Eight power modules put 800 W into this body, which passes it to 145 m³/h of air blown along y at up to 110 Pa and keeps its face within 50 K of the inlet air; 2,000 are needed a year. From the face centre, M5 module screws stand at x ±40, y ±15, ±49, ±88, ±122.5; M5 chassis screws at (±61.5, 0) and at x 0, ±61.5, y ±145; M2.5 sensor screws at (-14.5, ±67.5); 4 mm probes at (14.5, ±62); M4 duct screws enter the long sides at y 0, ±133.5, 8 mm below the face. Ten copper heat pipes, 130 x 8 x 3 mm, edges rounded 1.4 mm, lie along y at x 0, ±27.5, ±58.5, centred on y ±72, on 0.1 mm of epoxy, and end flush after a final cut takes 0.15 mm off them, all within 340 x 165 x 145 mm.

The weak fan and the 50 K limit call for a lot of surface in tall channels. I skive 50 fins, 1 mm thick and 112 mm high at 2.9 mm pitch, from the body itself: 3.4 m² with no root joints. Air friction is about 75 Pa; half the height would double it, past the fan's 110 Pa.

The material is aluminium 6063, skived in T4 and then aged to T6 for the threads. The base is 18 mm thick, so M5 holes drilled 14.5 mm deep leave 3.5 mm over the fin roots.

Each pipe gets a closed milled groove, 8.2 x 133 mm and 2.95 mm deep: 0.1 bond plus 3 pipe, less the 0.15 cut. Its 1.5 mm floor radius keeps the bond 0.1 mm thick round the pipe's 1.4 mm edges. The two banks stop 11 mm apart, which leaves 3 mm of metal on each side of the middle chassis holes. The middle duct holes break into those same holes, so their threads end 0.5 mm short and the screws cannot meet.

CAD program (CadQuery, mm):

```python
"""Finned base."""

import cadquery as cq

WIDTH, LENGTH, BASE = 146, 308, 18
EDGE_BREAK = 0.4
FIN_COUNT, FIN_PITCH = 50, 2.9
FIN, FIN_LENGTH, FIN_HEIGHT = 1, 306, 112
PIPE_WIDTH = 8
PIPE_HEIGHT = 3
PIPE_SKIM = 0.15  # copper that the fly cut takes when it brings base, pipes and epoxy to one plane
BOND = 0.1  # epoxy under and beside the pipe
GROOVE_X, BANK_Y = (-58.5, -27.5, 0, 27.5, 58.5), 72
GROOVE_WIDTH, GROOVE_LENGTH, GROOVE_CORNER = PIPE_WIDTH + 2 * BOND, 133, 2.5
GROOVE_DEPTH, GROOVE_FILLET = BOND + PIPE_HEIGHT - PIPE_SKIM, 1.5
GROOVES = [(x, y) for y in (-BANK_Y, BANK_Y) for x in GROOVE_X]
MODULE_CENTRES = 80
IGBT_Y = (88, 122.5)  # sink 34: seats for 94 x 34 IGBT modules, on M5 screws with ISO 7089 washers
RECTIFIER_Y = (15, 49)  # sink 20: seats for 93 x 20 rectifier modules, on the same screws and washers
FIXING_X, FIXING_Y = 61.5, 145  # chassis screws and the earth screw, with washers or a lug 10 across
SENSOR_X, SENSOR_Y = -14.5, 67.5  # temperature sensors with ring lugs 6 across
PROBE_X, PROBE_Y = 14.5, 62  # plain wells for 4 mm tube probes, which stand clear of the rectifiers
SIDE_Y, SIDE_Z = (-133.5, 0, 133.5), -8
SEATS = sorted(s * y for s in (-1, 1) for y in IGBT_Y + RECTIFIER_Y)
MODULE_HOLES = [(s * MODULE_CENTRES / 2, y) for s in (-1, 1) for y in SEATS]
FIXING_HOLES = [(s * FIXING_X, t * FIXING_Y) for s in (-1, 0, 1) for t in (-1, 0, 1) if s or t]
SENSOR_HOLES = [(SENSOR_X, s * SENSOR_Y) for s in (-1, 1)]
PROBE_HOLES = [(PROBE_X, s * PROBE_Y) for s in (-1, 1)]
FACE_THREADS = {(2.5, 6, 7.5): SENSOR_HOLES, (5, 12, 14.5): MODULE_HOLES + FIXING_HOLES}
SIDE_THREAD = (4, 8.5, 11)
TAP_DRILL = {2.5: 2.05, 4: 3.3, 5: 4.2}
WELL_D, WELL_DEPTH = TAP_DRILL[5], 14


def groove():
    """The room of one groove."""
    return (
        cq.Workplane("XY")
        .rect(GROOVE_WIDTH, GROOVE_LENGTH)
        .extrude(-GROOVE_DEPTH)
        .edges("|Z")
        .fillet(GROOVE_CORNER)
        .faces("<Z")
        .edges()
        .fillet(GROOVE_FILLET)
    )


room = groove().val()
base = (
    cq.Workplane("XY")
    .rect(WIDTH, LENGTH)
    .extrude(-BASE)
    .faces(">Z")
    .edges()
    .chamfer(EDGE_BREAK)
)
base = base.cut(cq.Workplane("XY").pushPoints(GROOVES).eachpoint(lambda loc: room.moved(loc)))

for (size, tapped, drilled), places in FACE_THREADS.items():
    base = (
        base.faces(">Z")
        .workplane(origin=(0, 0, 0))
        .pushPoints(places)
        .cboreHole(TAP_DRILL[size], size, tapped, drilled)
    )
base = (
    base.faces(">Z")
    .workplane(origin=(0, 0, 0))
    .pushPoints(PROBE_HOLES)
    .cskHole(WELL_D, WELL_D + 2 * EDGE_BREAK, 90, WELL_DEPTH)
)

size, tapped, drilled = SIDE_THREAD
for side in ("<X", ">X"):
    base = (
        base.faces(side)
        .workplane(origin=(0, 0, SIDE_Z))
        .pushPoints([(y, 0) for y in SIDE_Y])
        .cboreHole(TAP_DRILL[size], size, tapped, drilled)
    )

fins = (
    cq.Workplane("XY", origin=(0, 0, -BASE))
    .rarray(FIN_PITCH, 1, FIN_COUNT, 1)
    .rect(FIN, FIN_LENGTH)
    .extrude(-FIN_HEIGHT)
)

result = base.union(fins)
```
